Each arm of a spraying drone ends in a lamp that the pilot must see at dusk. Design the part that covers the lamp and closes the arm. Datum: the arm's end face on its axis; z outward, x down.

- The arm is a tube with a 46 mm bore. A clamp round it, 58 mm in diameter, ends flush, and has a 22 mm wide keel reaching down to x 42.
- Two M3 screws come in from the sides, along y, at x 0 and z -7; their tips can hold the part. They are threaded into the clamp and set with thread locker.
- The lamp is a round board, 39 mm across, with its lit face at z 0. Two 2.2 mm tapping screws hold it from behind, at x ±11.
- Light must leave forward and sideways.
- Sun, dust, crop chemicals, hose water, and knocks in transport.
- 1,200 a year.

Clear polycarbonate takes the knocks, and 1,200 a year justify a mould. The grade is UV-stabilised, since plain polycarbonate yellows and turns brittle in the sun. Its resistance to the crop chemicals has to be tested.

The part is a hollow plug with a dome. The plug is 45.8 mm across, for 0.1 mm of play a side in the tube, and 13 mm long, so that the M3 screws' tips enter 3 mm holes in its wall. No screw head bears on the clear plastic. These holes are drilled after moulding, so the mould needs no slides. Liquid thread locker can crack polycarbonate, so the clamp's designer is asked for two M3 screws with a dry locking patch instead.

The dome stands 20 mm out, with walls about 2 mm thick, so that light leaves sideways too. Eight ribs run up its outside. A 62 mm flange covers the ends of tube and clamp, and a tab goes down to x 40 over the keel. Left dry, the plug would let hose water creep to the lamp through its 0.1 mm gap, and along the M3 screws, whose holes go right through its wall. So it is bedded in a neutral alkoxy silicone, which suits polycarbonate, from the flange to z -10, behind these holes. The silicone fills the holes too, and the screws go in while it is wet. Once it has cured, changing a lamp may cost the lens, and so may drawing the clamp off the tube's end, since the flange is in its way.

Inside, two bosses end at z 0 and take the board's screws. The plug's bore is wide enough for the 39 mm board to go in from behind.

The part in CadQuery (millimetres):

```python
"""Lens, of clear UV-stabilised polycarbonate. z runs outward from the tube's end, x down."""

import cadquery as cq

TUBE_BORE = 46
MOUNT_TO = 50
LENS_SCREW_X = 43
LENS_D, LENS_DOME, LENS_H, LENS_WALL, LENS_PLUG = 62, (43, 34), 20, 2, 13
LAMP_SCREW_X = 11

(foot, crown), t, plug = LENS_DOME, LENS_WALL, TUBE_BORE / 2 - 0.1
lamp_screws = [(LAMP_SCREW_X, 0), (-LAMP_SCREW_X, 0)]

# dome, flange and plug
lens = (
    cq.Workplane("XZ")
    .polyline([
        (0, LENS_H),
        (crown / 2, LENS_H),
        (foot / 2 + 1, t + 0.5),
        (LENS_D / 2, t + 0.5),
        (LENS_D / 2, 0),
        (plug, 0),
        (plug - 0.2, -LENS_PLUG),
        (0, -LENS_PLUG),
    ])
    .close()
    .revolve(360, (0, 0, 0), (0, 1, 0))
    .edges("%CIRCLE")
    .edges(cq.selectors.RadiusNthSelector(1))  # foot of the dome
    .fillet(1)
    .edges(">Z")
    .fillet(3)
)

# tab on the flange
tab_start, tab_end = LENS_D / 2 - 4, 40
tab = (
    cq.Workplane("XY", origin=((tab_start + tab_end) / 2, 0, 0))
    .rect(tab_end - tab_start, 22)
    .extrude(t + 0.5)
    .edges("|Z")
    .fillet(4)
)
lens = lens.union(tab)

# ribs around the dome
rib_start = crown / 2 - 1
rib = (
    cq.Workplane("XY", origin=(rib_start, 0, t))
    .rect(foot / 2 + 4 - rib_start, 2 * 0.85, centered=(False, True))
    .workplane(offset=LENS_H - 4 - t)
    .rect(crown / 2 + 2.4 - rib_start, 2 * 0.6, centered=(False, True))
    .loft()
)
for i in range(8):
    lens = lens.union(rib.rotate((0, 0, 0), (0, 0, 1), 22.5 + 45 * i))

# hollow
cavity = (
    cq.Workplane("XZ")
    .polyline([
        (0, -LENS_PLUG),
        (plug - t, -LENS_PLUG),
        (plug - t - 0.3, 0),
        (crown / 2 - t + 0.3, LENS_H - t),
        (0, LENS_H - t),
    ])
    .close()
    .revolve(360, (0, 0, 0), (0, 1, 0))
    .edges(">Z")
    .fillet(1)
)
lens = lens.cut(cavity)

# lamp screw bosses, narrowing toward their free ends
bosses = (
    cq.Workplane("XY", origin=(0, 0, LENS_H - 1))
    .pushPoints(lamp_screws)
    .circle(5.6 / 2)
    .extrude(-(LENS_H - 1), taper=1)
)
boss_holes = cq.Workplane("XY").pushPoints(lamp_screws).circle(1.8 / 2).extrude(7)
lens = lens.union(bosses).cut(boss_holes)

# lens screw pilots, through both sides of the plug
pilots = (
    cq.Workplane("XZ", origin=(0, 0, LENS_SCREW_X - MOUNT_TO))
    .circle(3 / 2)
    .extrude(TUBE_BORE / 2 + 0.5, both=True)
)
lens = lens.cut(pilots)  # the silicone that beds the plug and fills these holes is left out

result = lens
```
